A wafer dryer's process head slides out on two runners. This plate forms either side wall of its frame. Points are (rearward, up) from the door's centre, in mm.

- The wall stands on a runner at height −311.
- Cross plates leaning 10° meet it from (−20, −304) to (−14, −268), (241, −304) to (268, −149), (292, −304) to (324, −118) and (464, −304) to (492, −148). Nothing may project ahead of the first.
- A 12 mm deck lies between the walls from 392 to 662, its top at 97. M4 screws enter its edge at 420, 527 and 634.
- A rear guard needs M4 threads at (649, −220) and (649, 45).
- A door lock crosses the wall's plane from (44, 50) to (105, 105).
- An M5 earth stud sits at (590, 70); cables are tied at (322, −95), (412, 72) and (548, 72).
- A head weighs under 145 kg: 145 × 9.81 / 2 = 711 N a side.
- Water may drip on it. 240 a year.

The wall ties runner, cross plates and deck together in one plane, so it is a flat plate, laser-cut from 304 and welded. It has no folds, and its holes go right through, so the same plate serves left and right.

It is 5 mm thick, which gives the guard's M4 screws enough thread without nuts. Load isn't critical: if the narrowest upright rib, 25 mm wide, carried the whole 711 N, it would see 711 / (25 × 5) = 5.7 N/mm².

Six windows with 14 mm corner radii therefore take out weight. The ribs that carry the three rear cross plates lean 10° like them, so each plate meets solid steel along its whole weld.

Ahead of the deck the upper edge falls to −105 and then to −200. A full-height wall would run into the door lock, whose underside is at 50. The front edge leans as well and ends flush with the first cross plate.

CAD program (CadQuery, mm):

```python
"""Head side."""

import math
import cadquery as cq

TILT = 10
SIN, COS = math.sin(math.radians(TILT)), math.cos(math.radians(TILT))
TRACK_Z = -320  # running face, from the door centre
PLATE_DEPTH = 27
PLATE_T = 6
PLATE_BOTTOM = -262
SIDE_T = 5
RUNNER = (25, 8)
GLIDE_T = 1
SIDE_Z = TRACK_Z + GLIDE_T + RUNNER[1]
SIDE_EDGE = [(295, -105), (40, -200), (25, -262)]  # the edge that falls from the deck to the first cross plate
SIDE_WINDOWS = ([(60, -287), (130, -287), (130, -195), (68, -219)], [(155, -287), (215, -287), (238, -155), (155, -186)],
                [(320, -287), (440, -287), (466, -140), (346, -140)], [(505, -287), (632, -287), (632, -140), (531, -140)],
                [(350, -105), (485, -105), (485, 55), (415, 55)], [(515, -105), (632, -105), (632, 55), (515, 55)])
LIGHTENING_R = 14
DRIVE_GUARD_T = 1.5
DRIVE_GUARD_SCREWS = ((16, -220), (16, 45))  # from the guard's rear face, 3 mm behind this plate, and height
LINE_Z, LINE_H = 122, 25
DECK_Z, DECK_T, DECK_Y = LINE_Z - LINE_H, 12, (392, 662)
DECK_SCREW_Y = (420, 527, 634)
TIE_HOLE, TIE_SPAN = 6.5, (14, 30)  # a cable tie passes through two holes
STUD = (5, 16)
SIDE_TIES = {"brace": (322, -95), "front": (412, 72), "rear": (548, 72)}
SIDE_STUD = (590, 70)
CLEAR = {3: 3.4, 4: 4.5, 5: 5.5, 6: 6.6, 8: 9}
SIDES = (-1, 1)


def plate(points, radius):
    return cq.Workplane("XY").polyline(points).close().extrude(-SIDE_T).edges("|Z").fillet(radius)


def polar(radius, angle):
    return radius * math.cos(math.radians(angle)), radius * math.sin(math.radians(angle))


def tie_holes(place, direction, span):
    """Two holes on either side of a bundle that runs in the given direction."""
    return [(place[0] + x, place[1] + y) for x, y in (polar(side * span / 2, direction + 90) for side in SIDES)]


def level(depth, up):
    """Rearward and up, for a point given along and square to an axis that falls 10 degrees toward the rear from the door's centre."""
    return depth * COS + up * SIN, up * COS - depth * SIN


GUARD_Y = DECK_Y[1] + 2 * DRIVE_GUARD_T

nose = PLATE_DEPTH + PLATE_T
side = plate([((nose + SIDE_Z * SIN) / COS, SIDE_Z), (DECK_Y[1], SIDE_Z), (DECK_Y[1], DECK_Z), (DECK_Y[0], DECK_Z),
              *SIDE_EDGE, level(nose, PLATE_BOTTOM)], 3)
for window in SIDE_WINDOWS:
    side = side.cut(plate(window, LIGHTENING_R))

side = (
    side
    .pushPoints([(y, DECK_Z - DECK_T / 2) for y in DECK_SCREW_Y]).hole(CLEAR[4])
    .pushPoints([(GUARD_Y - y, z) for y, z in DRIVE_GUARD_SCREWS]).hole(4)
    .pushPoints([SIDE_STUD]).hole(STUD[0])
    .pushPoints([hole for place in SIDE_TIES.values() for hole in tie_holes(place, 0, TIE_SPAN[0])]).hole(TIE_HOLE)
)

result = side
```
